This is the front wall of a tabletop nativity stable. Figures up to 270 mm high and 120 mm wide go in through its middle, where they must be seen whole; those at the sides may be partly hidden. It also carries the front of the roof, at worst 10 N on one slope.

Zero is the middle of the wall at the floor's top face.

- Floor, 3 mm thick: slots 40.25 x 3.25 mm at x = ±105 and ±210. The wall presses down into them and must stand alone, with nothing showing below.
- Side walls, outer faces at x = ±258: plain tabs 29 mm long and 3 mm thick, at heights 27, 85, 143, 209 and 267. They enter from the sides and need gripping.
- Roof, 3 mm thick: undersides fall at 22.5° from a ridge at 442.9. Slots 70.25 x 3.25 mm are centred 71 and 212 mm down each slope.

Make 600 a year by laser, with little handwork.

One piece of 3 mm MDF replaces a frame of many sticks, and having no grain it is equally strong in posts and rails. The laser cuts the openings first, then the outline.

Three bays of 148 mm stand between 16 mm posts and 20 mm stiles. The middle one is 315 mm high with no sill, so figures slide in. The outer bays keep a 12 mm sill and two 14 mm rails, which tie post to stile; feet under the sills hold the posts near the floor.

Above a 15 mm tie beam is a triangular opening. Its 16 mm rafters see 10 x 190 / 4 / (3 x 16² / 6) = 3.7 MPa with all 10 N on one.

Feet reach 2.7 mm, so they stay inside the floor. Feet and roof tabs carry R 1 nibs, 0.1 mm tight in their slots. In the edge notches the nibs sit on the notch instead, because those tabs are plain and slide in sideways.

The model, in CadQuery:

```python
"""Front frame."""

import cadquery as cq
from math import cos, radians, tan

T = 3  # the board, for every piece
PLAY = 0.25  # of a tab in its slot: room for the glue and for a board up to 3.25
GRIP = 0.1  # interference over the two nibs of a joint
NIB_R = 1
NIB_AT = 1.2  # from the root of a tab or notch
LEAD_IN = 0.8  # chamfer at the end of a tab and the mouth of a notch
STUB = T - 0.3  # reach of the foot tabs, which must not stand out of a thin board
WIDTH = 516
EAVE = 336
PITCH = 22.5
RIDGE = EAVE + WIDTH / 2 * tan(radians(PITCH))
STILE = 20
POST = 16
BAY = (WIDTH - 2 * STILE - 2 * POST) / 3
BAY_TOP = 315
BAY_R = 22
SILL = 12
RAIL = 14
RAIL_HEIGHTS = (51, 75.5)  # centre lines
TIE_BEAM = 15
RAFTER = 16
LOFT_R = 10  # ends of the opening in the gable
CORNER_TAB = 29
CORNER_TABS = (27, 85, 143, 209, 267)  # at the back as at the front
ROOF_TAB = 70
FRONT_ROOF_TABS = (71, 212)  # down the slope from the ridge
FOOT_TAB = 40
GABLE_FEET = (-210, -105, 105, 210)  # under the sills, by the stiles and posts
ON_BASE = (True, False, False)


def nibs(spacing, height):
    """Pair of nibs, one for each flank."""
    return (
        cq.Workplane("XY")
        .pushPoints([(-spacing / 2, height), (spacing / 2, height)])
        .circle(NIB_R)
        .extrude(T)
    )


def tab(length, reach):
    """Tab that stands on the x axis and goes end first into a closed slot, with a nib on each flank."""
    return (
        cq.Workplane("XY")
        .box(length, reach, T, centered=ON_BASE)
        .edges("|Z")
        .edges(">Y")
        .chamfer(LEAD_IN)
        .union(nibs(length + PLAY + GRIP - 2 * NIB_R, NIB_AT))
    )


def notch(length):
    """Notch with its mouth on the x axis and a nib on each flank. A plain tab of that length goes in sideways."""
    half = (length + PLAY) / 2
    return (
        cq.Workplane("XY")
        .polyline([
            (-half - LEAD_IN, 0),
            (half + LEAD_IN, 0),
            (half, LEAD_IN),
            (half, T),
            (-half, T),
            (-half, LEAD_IN),
        ])
        .close()
        .extrude(T)
        .cut(nibs(length - GRIP + 2 * NIB_R, T - NIB_AT))
    )


def gable_wall(roof_tabs):
    """Five-sided wall with corner notches, foot tabs and roof tabs."""
    gable = (
        cq.Workplane("XY")
        .polyline([(0, 0), (WIDTH / 2, 0), (WIDTH / 2, EAVE), (0, RIDGE)])
        .close()
        .extrude(T)
    )
    corner_notch = notch(CORNER_TAB).rotate((0, 0, 0), (0, 0, 1), 90)
    for height in CORNER_TABS:
        gable = gable.cut(corner_notch.translate((WIDTH / 2, height, 0)))
    for down in roof_tabs:
        gable = gable.union(
            tab(ROOF_TAB, T)
            .translate((down, 0, 0))
            .rotate((0, 0, 0), (0, 0, 1), -PITCH)
            .translate((0, RIDGE, 0))
        )
    gable = gable.mirror("YZ", union=True)
    foot = tab(FOOT_TAB, STUB).rotate((0, 0, 0), (0, 0, 1), 180)
    for x in GABLE_FEET:
        gable = gable.union(foot.translate((x, 0, 0)))
    return gable


loft_base = BAY_TOP + TIE_BEAM
loft_height = RIDGE - RAFTER / cos(radians(PITCH)) - loft_base
loft_half = loft_height / tan(radians(PITCH))
loft_opening = (
    cq.Workplane("XY")
    .polyline([(-loft_half, loft_base), (loft_half, loft_base), (0, loft_base + loft_height)])
    .close()
    .extrude(T)
    .edges("|Z")
    .edges("<Y")
    .fillet(LOFT_R)
)
doorway = (
    cq.Workplane("XY")
    .box(BAY, BAY_TOP, T, centered=ON_BASE)
    .edges("|Z")
    .edges(">Y")
    .fillet(BAY_R)
)
rails = (
    cq.Workplane("XY")
    .pushPoints([(0, height) for height in RAIL_HEIGHTS])
    .rect(BAY, RAIL)
    .extrude(T)
)
fenced_bay = (
    cq.Workplane("XY", origin=(0, SILL, 0))
    .box(BAY, BAY_TOP - SILL, T, centered=ON_BASE)
    .edges("|Z")
    .fillet(BAY_R)
    .cut(rails)
)
frame = (
    gable_wall(FRONT_ROOF_TABS)
    .cut(loft_opening)
    .cut(doorway)
    .cut(fenced_bay.translate((-(BAY + POST), 0, 0)))
    .cut(fenced_bay.translate((BAY + POST, 0, 0)))
)

result = frame
```
